Job: close the space under a toy quadcopter's nose and hold the end of a light pipe that shines forward. 200,000 a year, fitted by hand from below.

Datum: craft's middle on the floor, x rearward, z up, mm.

- Hull floor: z = 13.5 to 14.5. Openings on both sides: x −21.7 to −19.3, |y| 4.6 to 6.35; and x −24.6 to −23.4, |y| 2.15 to 4.25.
- Behind: a bulkhead at x = −17.7, above z = 8, with ribs whose inner faces are at |y| = 6.35.
- A connector pocket, |y| up to 4.0, reaches forward to x = −21.6 above z = 8.
- Cheeks of the hull stand on both sides; their front edges, ahead of x = −24.9, come in to |y| = 6.6.
- Light pipe: upright bar 2.2 square, centred on x = −21.7; its round end, 2.04 across, points forward at z = 5.6 and is pushed in from behind.
- Switch knob: rear face at x = −27.1.
- Stay off the floor; survive 1 m falls of the 31 g craft.

I make the block an open U, 12.6 mm wide, with 1.1 mm walls, a closed front and no back or top. The hull closes the top, and the bulkhead the upper part of the back. Seen from the front, about 0.3 mm is left to the cheeks' edges on each side, and the block stays 1.0 mm off the floor.

It is moulded in ABS, which bends enough for snap hooks. Drawn along the light's axis, hooks, pegs and bore all come out without a slide.

Two hooks pass the larger openings and catch the hull floor with 0.1 mm of play. Their barbs overlap the edge by 0.4 mm, and each hook has about 0.6 mm of room to bend inward. Hooks alone would let the block shift, so two rigid pegs fill the front openings with 0.05 mm of play, and the bulkhead backs it up in a nose-first knock.

The light pipe's end is pressed into a 2.0 mm bore, which opens to 3.2 mm in a short boss. Two inner ribs keep the bar upright.

CAD program (CadQuery, mm):

```python
"""Nose block."""

import math
import cadquery as cq

WALL = 1.0
BLOCK_WALL = 1.1
DRAFT, SHORT_DRAFT = 0.6, 2
SEAT_PLAY, INSIDE_ROUND = 0.1, 0.3
SEAM_Z = 17.3
HULL_Z = 13.5
FLOOR_Z = HULL_Z + WALL
NOSE_LIGHT_X = -21.7
BAY_FRONT = -17.7
BLOCK_X, BLOCK_BACK, BLOCK_W, BLOCK_Z, BLOCK_CORNER, BLOCK_BEVEL = -24.8, BAY_FRONT - SEAT_PLAY, 12.6, 1.0, 1.8, 0.85
PANEL_W, PANEL_Z, PANEL_CORNER, PANEL_SINK = 10.4, 1.6, 1.2, 0.25
LENS_Z, LENS_D, LENS_H, LENS_BORE, LENS_CONE = 5.6, 4.6, 0.7, 2.0, 3.2
HOOK_XS, HOOK_BARB, HOOK_H, HOOK_PLAY = (-21.6, -19.4), 0.5, 1.4, 0.1
BLOCK_PEG_YS = (2.2, 4.2)
BLOCK_PEG_H = 1.5
PIPE_W = 2.2
PIPE_RIB_ZS = (8, 11)
BLOCK_INSIDE = BLOCK_X + PANEL_SINK + BLOCK_WALL


def both_sides(half):
    """A closed outline from its corners on the +y side."""
    return [*half, *[(x, -y) for x, y in reversed(half)]]


def across(x):
    """A workplane across x, with y to the right and z up."""
    return cq.Workplane("YZ", origin=(x, 0, 0))


def u_section(width, bottom, top, corner):
    """A U with rounded lower corners."""
    return (
        cq.Sketch()
        .push([(0, (bottom + top) / 2)])
        .rect(width, top - bottom)
        .reset()
        .vertices("<Y")
        .fillet(corner)
        .reset()
    )


def block_section(inset):
    return u_section(BLOCK_W - 2 * inset, BLOCK_Z + inset, SEAM_Z, BLOCK_CORNER - inset)


def drafted_block(inset, front):
    """The block's section from its back to front, narrowing by the draft."""
    length = BLOCK_BACK - front
    narrow = block_section(inset + length * math.tan(math.radians(DRAFT)))
    return (
        across(BLOCK_BACK)
        .placeSketch(block_section(inset), narrow.moved(cq.Location(cq.Vector(0, 0, -length))))
        .loft(ruled=True)
    )


def block_room():
    return drafted_block(BLOCK_WALL, BLOCK_INSIDE).faces("<X").edges().fillet(INSIDE_ROUND)


def make_nose_block():
    half, catch, face = BLOCK_W / 2 - 0.03, FLOOR_Z + HOOK_PLAY, BLOCK_X + PANEL_SINK

    plan = both_sides([
        (BLOCK_X, BLOCK_W / 2 - BLOCK_BEVEL),
        (BLOCK_X + 2 * BLOCK_BEVEL, BLOCK_W / 2 + BLOCK_BEVEL),
        (BLOCK_BACK, BLOCK_W / 2 + BLOCK_BEVEL),
    ])
    block = drafted_block(0, BLOCK_X).intersect(cq.Workplane("XY").polyline(plan).close().extrude(HULL_Z))

    hook = [
        (half - BLOCK_WALL - 0.2, HULL_Z),
        (half - 0.02, HULL_Z),
        (half - 0.02, catch),
        (half + HOOK_BARB, catch),
        (half + HOOK_BARB, catch + 0.3),
        (half - 0.2, catch + HOOK_H),
        (half - BLOCK_WALL - 0.2, catch + HOOK_H),
    ]
    for side in (1, -1):
        block = block.union(
            across(HOOK_XS[0])
            .polyline([(side * y, z) for y, z in hook])
            .close()
            .extrude(HOOK_XS[1] - HOOK_XS[0])
        )
    block = block.cut(block_room())

    panel = u_section(PANEL_W, PANEL_Z, PANEL_Z + SEAM_Z, PANEL_CORNER)
    block = block.cut(across(BLOCK_X).placeSketch(panel).extrude(PANEL_SINK))

    # pegs, and the ribs that keep the light pipe upright
    (y0, y1), (z0, z1), rib = BLOCK_PEG_YS, PIPE_RIB_ZS, PIPE_W / 2 + SEAT_PLAY / 2
    peg = [
        (y0, HULL_Z),
        (y1, HULL_Z),
        (y1, FLOOR_Z),
        (y1 - 0.4, HULL_Z + BLOCK_PEG_H),
        (y0 + 0.4, HULL_Z + BLOCK_PEG_H),
        (y0, FLOOR_Z),
    ]
    for side in (1, -1):
        block = block.union(
            across(face).polyline([(side * y, z) for y, z in peg]).close().extrude(BLOCK_WALL)
        )
        block = block.union(
            across(BLOCK_INSIDE)
            .center(side * (rib + BLOCK_WALL / 2), (z0 + z1) / 2)
            .rect(BLOCK_WALL, z1 - z0)
            .extrude(NOSE_LIGHT_X - BLOCK_INSIDE, taper=SHORT_DRAFT)
        )

    seat, forward = cq.Vector(face, 0, LENS_Z), cq.Vector(-1, 0, 0)
    lens = cq.Solid.makeCone(LENS_D / 2, LENS_D / 2 - 0.15, LENS_H, seat, forward)
    flare = cq.Solid.makeCone(LENS_BORE / 2, LENS_CONE / 2, LENS_H, seat, forward)
    bore = across(face).center(0, LENS_Z).circle(LENS_BORE / 2).extrude(2 * BLOCK_WALL, both=True)
    return block.union(cq.Workplane(obj=lens)).cut(cq.Workplane(obj=flare)).cut(bore)


result = make_nose_block()
```
